The beam of a dispensing robot's bridge guides the head sideways. Datum: the rails' seat at mid-span and mid-height, y to the rear.

It fits between two columns 435 mm apart. At each end they offer M6 screws at y -14, z ±52 and y 21.5, z ±50, and holes for 4 mm dowels at y 40, z ±50. Two rails, 12 wide and 370 long, lie at z ±27.5, with M3 screws every 50 mm. A NEMA 23 motor at x 180 reaches 76.4 mm back from its mounting face and drives a belt in front, between the rails. The belt's idler, at x -195, needs 8 mm of adjustment on a 10 mm collar. The head's arms pass at z ±41 to ±46 and spread in front of y -23. A cable chain is screwed on top at the left, and its cables pass through the top beside it, at x -200, y 70.5. A front strip stands on M3 posts at x ±211.5, z ±23.5, and a rear cover is held by M3 screws at x 0 and ±165, z ±48. A home sensor sits in front at x -201, z 39, and a circuit board behind the web at x -95, z -24. The belt clamp's two screws are reached from below, at x -18 and -27, y -13.3.

The head weighs 92 N with its tool and tips the beam forwards with 9.1 N m; the belt pulls 70 N. We build 400 a year.

Tipping decides the section. As plain twist, 9.1 N m would turn an open plate noticeably. In an H section the two flanges take it as a pair of 9.1 / 0.109 = 83 N, each along its 107 mm depth, and yield about 0.004 mm.

The web is 8 mm thick, enough for the motor's M4 threads. The flanges run back to y 85, just past the motor, and forward to y -22. Their front lips stop at z ±50, which leaves the head's arms 4 mm. The front screw bosses reach in further, to z ±47.25, and leave them only 1.25 mm.

A 6063 extrusion brings flanges, screw bosses and rear lips for a cover in one die. Stock is left on the rail seats and ends, which are milled. A shoulder 2 mm high under the lower rail sets it straight. The dowel bosses are 12 mm across, so a 4 mm pin keeps 4 mm of wall. The idler's slot is 19 x 11 mm: the collar, 1 mm of play and the adjustment.

The model, in CadQuery:

```python
"""Beam."""

import cadquery as cq

SIDES = (-1, 1)
DRILL_POINT = 0.3  # of the diameter
LEAD_IN = 0.3
STOCK_PLAY = 0.05
PIN_OUT = 6.5
DOWEL_FIT = 0.02

HEAD_X = -15
MOTOR_HOLES = 47.14
MOTOR_PILOT = 38.1
PILOT_BORE = MOTOR_PILOT + STOCK_PLAY
WEB_T = 8  # every plate that carries a motor
TEETH = 20
BELT_PITCH = 3
LEAD = TEETH * BELT_PITCH
AXLE_COLLAR = 10
LONG_BELT = 810
LONG_SPAN = (LONG_BELT - LEAD) / 2
MOTOR_FROM_MID = 180
CLAMP_SHIFT = MOTOR_FROM_MID - LONG_SPAN / 2  # midway between the wheels at mid-stroke
SLACKEN, TIGHTEN = 6, 2  # the way of the idler's adjuster; the belt slips over a flange after 4.7
BELT_PLAY, PLAY_SHIFT = SLACKEN + TIGHTEN, (SLACKEN - TIGHTEN) / 2
AXLE_SLOT_W = AXLE_COLLAR + 1
LEAD_HOLE_D = 10
RAIL_W, RAIL_PITCH = 12, 25  # MGN12H
SHOULDER_W, SHOULDER_H = 2.5, 2  # the datum edge beside a rail

SPAN = 435  # between the columns
BEAM_Y = 158
BEAM_H, BEAM_FRONT, BEAM_BACK, FLANGE_T, BEAM_LIP, BEAM_EDGE_R = 114, -22, 85, 5, 50, 4
BEAM_PORTS, PORT_BOSS_R = ((-14, 52), (21.5, 50)), 5
BEAM_PIN_PORT, BEAM_PIN_D, BEAM_PIN_L, PIN_BOSS = (40, 50), 4, 16, 12  # a dowel lies 1.5 diameters inside its boss
REAR_LIP = (6, 13)  # deep, high
STRIP_SCREW_Z = 23.5
X_IDLER_X = MOTOR_FROM_MID - LONG_SPAN
X_RAIL_Z = 27.5
X_VENT_D = 16
DRIVER_PORTS, DRIVER_PORT_D = [(HEAD_X + CLAMP_SHIFT + s * 4.5, WEB_T - 21.3) for s in SIDES], 7  # under the clamp's screws
CHAIN_Y = 228.5
CHAIN_START_X = -172


def boss(y, z, w, h):
    """A rounded bar along the whole beam."""
    bar = cq.Workplane("YZ", origin=(-SPAN / 2, y, z)).rect(w, h).extrude(SPAN)
    return bar.edges("|X").fillet(PORT_BOSS_R - 1)


def end_bore(*profile):
    """The room of a hole in the left end, from its corners (depth, radius)."""
    return (
        cq.Workplane("XY", origin=(-SPAN / 2, 0, 0))
        .polyline([(0, 0), *profile])
        .close()
        .revolve(360, (0, 0, 0), (1, 0, 0))
    )


# upper half of the section, then its mirror image
top, under, lip_y = BEAM_H / 2, BEAM_H / 2 - FLANGE_T, BEAM_BACK - REAR_LIP[0]
beam = (
    cq.Workplane("YZ", origin=(-SPAN / 2, 0, 0))
    .polyline([
        (0, 0), (WEB_T, 0), (WEB_T, under), (lip_y, under),
        (lip_y, top - REAR_LIP[1]), (BEAM_BACK, top - REAR_LIP[1]), (BEAM_BACK, top),
        (BEAM_FRONT, top), (BEAM_FRONT, BEAM_LIP), (BEAM_PORTS[0][0], BEAM_LIP),
        (BEAM_PORTS[0][0], under), (0, under),
    ])
    .close()
    .extrude(SPAN)
    .edges("|X and <Y and >Z")
    .fillet(BEAM_EDGE_R)
)
for y, z in BEAM_PORTS:
    beam = beam.union(boss(y, z - 0.25, 2 * PORT_BOSS_R + 1, 2 * PORT_BOSS_R - 1))
beam = beam.union(boss(*BEAM_PIN_PORT, PIN_BOSS, PIN_BOSS))
beam = beam.mirror("XY", union=True)

shoulder = cq.Workplane("XY").box(SPAN, SHOULDER_H, SHOULDER_W)
beam = beam.union(shoulder.translate((0, -SHOULDER_H / 2, -X_RAIL_Z - (RAIL_W + SHOULDER_W) / 2)))

# the bore for the motor's pilot, with a lead-in
r = PILOT_BORE / 2
motor_seat = (
    cq.Workplane("XY", origin=(MOTOR_FROM_MID, 0, 0))
    .polyline([(0, 0), (r, 0), (r, WEB_T - LEAD_IN), (r + LEAD_IN, WEB_T), (0, WEB_T)])
    .close()
    .revolve(360, (0, 0, 0), (0, 1, 0))
)
beam = beam.cut(motor_seat)

chain_slot = cq.Workplane("XY").box(18, 15, FLANGE_T).edges("|Z").fillet(4)
beam = beam.cut(chain_slot.translate((CHAIN_START_X - 28, CHAIN_Y - BEAM_Y, top - FLANGE_T / 2)))

# holes in the web, as (x, z)
web = cq.Workplane("XZ")
m3_holes = [
    *[(a * 211.5, b * STRIP_SCREW_Z) for a in SIDES for b in SIDES],
    *[(-201 + 7.5, 39 + s * 4) for s in SIDES],  # sensor, beyond the blocks' way
    *[(-95 + s * 23, -24) for s in SIDES],  # transfer board
    *[(X_IDLER_X + 39, s * 7.5) for s in SIDES],  # jack block
]
m4_holes = [
    *[(MOTOR_FROM_MID + a * MOTOR_HOLES / 2, b * MOTOR_HOLES / 2) for a in SIDES for b in SIDES],
    *[(X_IDLER_X + 12, s * 8.5) for s in SIDES],  # adjuster
]
beam = (
    beam.copyWorkplane(web)
    .center(X_IDLER_X + PLAY_SHIFT, 0)
    .slot2D(AXLE_SLOT_W + BELT_PLAY, AXLE_SLOT_W)
    .cutBlind(-WEB_T)
)
beam = beam.copyWorkplane(web).rarray(2 * RAIL_PITCH, 2 * X_RAIL_Z, 8, 2).hole(3, WEB_T)
beam = beam.copyWorkplane(web).pushPoints(m3_holes).hole(3, WEB_T)
beam = beam.copyWorkplane(web).pushPoints(m4_holes).hole(4, WEB_T)
beam = beam.copyWorkplane(web).pushPoints([(-137, 41)]).hole(LEAD_HOLE_D, WEB_T)
beam = beam.copyWorkplane(web).pushPoints([(196, 35.5)]).hole(X_VENT_D, WEB_T)

# holes in the flanges
beam = (
    beam.copyWorkplane(cq.Workplane("XY", origin=(0, 0, -BEAM_H / 2)))
    .pushPoints(DRIVER_PORTS)
    .circle(DRIVER_PORT_D / 2)
    .cutBlind(2 * PORT_BOSS_R)
)
beam = (
    beam.copyWorkplane(cq.Workplane("XY", origin=(0, 0, BEAM_H / 2)))
    .pushPoints([(CHAIN_START_X - 12.5, CHAIN_Y - BEAM_Y + s * 6) for s in SIDES])
    .hole(3, FLANGE_T)
)
beam = (
    beam.copyWorkplane(cq.Workplane("ZX", origin=(0, BEAM_BACK, 0)))
    .rarray(2 * 48, 165, 2, 3)
    .hole(3, REAR_LIP[0])
)

# M6 threads and dowel seats in both ends
tap_drill = 5.0
thread = end_bore(
    (0, 3), (15, 3), (15, tap_drill / 2), (17, tap_drill / 2), (17 + DRILL_POINT * tap_drill, 0)
)
pin_r, pin_depth, pin_drill = (BEAM_PIN_D - DOWEL_FIT) / 2, BEAM_PIN_L - PIN_OUT + 0.5, 3.8
pin_seat = end_bore(
    (0, pin_r + LEAD_IN), (LEAD_IN, pin_r), (pin_depth, pin_r), (pin_depth, pin_drill / 2),
    (pin_depth + 0.5, pin_drill / 2), (pin_depth + 0.5 + DRILL_POINT * pin_drill, 0),
)
for bore, ports in ((thread, BEAM_PORTS), (pin_seat, (BEAM_PIN_PORT,))):
    for room in (bore, bore.mirror("YZ")):
        for y, z in ports:
            for s in SIDES:
                beam = beam.cut(room.translate((0, y, s * z)))

result = beam
```
